A mower's stop button is a 41 mm cap on a central stem. This part guides the stem, and must let the button go down even when someone hits it at the rim. Heights are from the mouth of the seat in the control panel.

- Seat: a tapered hole in an ASA tube, 10.0 mm at the mouth, narrowing 0.6 degrees a side, 15.7 mm deep. The tube is 13.6 mm across.
- Stem: ASA, 7.2 mm at the cap, narrowing 0.6 degrees a side to 6.8 mm at its end, 20.2 mm below.
- The cap's underside is at +4.5 mm when up. It travels 3 mm and must be stopped there.
- A magnet under the stem rests against the tube's lower end when the button is up.
- Rain runs past. No grease.
- 3,000 a year.

A press at the rim acts 20.5 mm off the axis and tilts the stem, so the guide's length decides whether it jams. I use nearly the whole seat. At 16.9 mm long, it slides as long as friction stays under 16.9/(2 x 20.5) = 0.41. Acetal on ASA runs well below that without grease, and it moulds easily.

As moulded, the bore follows the stem's taper with 0.1 mm of play all round when the button is down. The play grows slightly as the button rises.

Outside, the guide has the seat's taper plus 0.08 mm on the diameter, so it is simply pressed in. That closes the bore by up to 0.04 mm a side, were the seat quite rigid, and still leaves about 0.06 mm of play. A flange 13 mm across and 1.5 mm thick sits on the mouth, and the cap lands on it after 3 mm. The lower end stops 0.3 mm short of the tube's end, so the magnet never touches it.

CAD program (CadQuery, mm):

```python
"""Button guide. Z is up from the ground under the mower: the mouth of the seat is at 205.4."""

import math
import cadquery as cq

PILOT_DRAFT = 0.6
BUTTON_TRAVEL = 3
BUTTON_STEM_D = 7
BUTTON_STEM_Z = 189.7
BUTTON_SEAT_Z = 209.9
GUIDE_D = 10
GUIDE_FLANGE_D = 13
GUIDE_FLANGE = 1.5
GUIDE_PLAY = 0.1


def tan(degrees):
    return math.tan(math.radians(degrees))


GUIDE_TOP = BUTTON_SEAT_Z - BUTTON_TRAVEL


def stem_radius(z):
    """The button's stem narrows by its draft toward the magnet."""
    return BUTTON_STEM_D / 2 - 0.1 + (z - BUTTON_STEM_Z) * tan(PILOT_DRAFT)


def guide_radius(z):
    """The guide is pressed into a seat of the same slender taper."""
    return GUIDE_D / 2 - (GUIDE_TOP - GUIDE_FLANGE - z) * tan(PILOT_DRAFT)


low, seat = BUTTON_STEM_Z + 0.3, GUIDE_TOP - GUIDE_FLANGE
bore = lambda z: (stem_radius(z + BUTTON_TRAVEL) + GUIDE_PLAY, z)
guide = (
    cq.Workplane("XZ")
    .polyline([
        bore(low),
        (guide_radius(low) - 0.4, low),
        *((guide_radius(z) + 0.04, z) for z in (low + 0.7, seat)),
        (GUIDE_FLANGE_D / 2, seat),
        (GUIDE_FLANGE_D / 2 - 0.03, GUIDE_TOP),
        bore(GUIDE_TOP),
    ])
    .close()
    .revolve(360, (0, 0, 0), (0, 1, 0))
)

result = guide
```
